A 48 V battery, 160 mm wide, 250 mm long, 100 mm high and weighing 5.8 kg, lies on the flat aluminium floor of an off-road vehicle, of which one is built a year. Two straps cross over it and hold it down and sideways, but not lengthwise; their feet are bolted through the floor with M6 bolts, 98 mm to each side of the battery's middle and 70 mm ahead of and behind it. We need the part that stops the battery from sliding lengthwise in a 5 g jolt, using the same four bolts.

In a 5 g jolt the battery pushes lengthwise with 5.8 × 9.81 × 5 = 285 N, so it needs a wall at each end. I fold a 2 mm 5052-H32 sheet into a shallow U with end walls 24 mm high. The push, taken at half their height, bends a wall 220 mm wide with about 23 MPa.

The walls stand 251 mm apart inside, which leaves 0.5 mm at each end of the battery. The base is 220 mm wide, so it reaches under the straps' feet. Four 6.6 mm holes let the straps' own bolts hold the tray as well.

The middle of the base carries nothing that its rim can't, so a 120 × 190 mm window with 15 mm corners saves weight. The blank is laser cut and needs only two bends.

The part in CadQuery (millimetres):

```python
"""Battery tray."""

import cadquery as cq

BATTERY, BATTERY_Y, STRAP_Y, STRAP_T = (160, 250, 100), -55, (-125, 15), 2
STRAP_BOLT_X = BATTERY[0] / 2 + 18

STRAP_BOLTS = [(side * STRAP_BOLT_X, y) for y in STRAP_Y for side in (-1, 1)]

y = BATTERY[1] / 2 + 0.5 + STRAP_T
width = 2 * (STRAP_BOLT_X + 12)

# The space between the upturned sides, rounded at the inside of the bends
inside = (
    cq.Workplane("XY", origin=(0, 0, STRAP_T))
    .box(width, 2 * (y - STRAP_T), 24, centered=(True, True, False))
    .edges("|X and <Z")
    .fillet(STRAP_T)
)

window = (
    cq.Workplane("XY")
    .rect(BATTERY[0] - 40, BATTERY[1] - 60)
    .extrude(STRAP_T)
    .edges("|Z")
    .fillet(15)
)

bolt_holes = (
    cq.Workplane("XY")
    .pushPoints([(bolt_x, bolt_y - BATTERY_Y) for bolt_x, bolt_y in STRAP_BOLTS])
    .circle(6.6 / 2)
    .extrude(STRAP_T)
)

tray = (
    cq.Workplane("XY")
    .box(width, 2 * y, 24, centered=(True, True, False))
    .edges("|X and <Z")
    .fillet(2 * STRAP_T)
    .cut(inside)
    .cut(window)
    .cut(bolt_holes)
)

result = tray
```
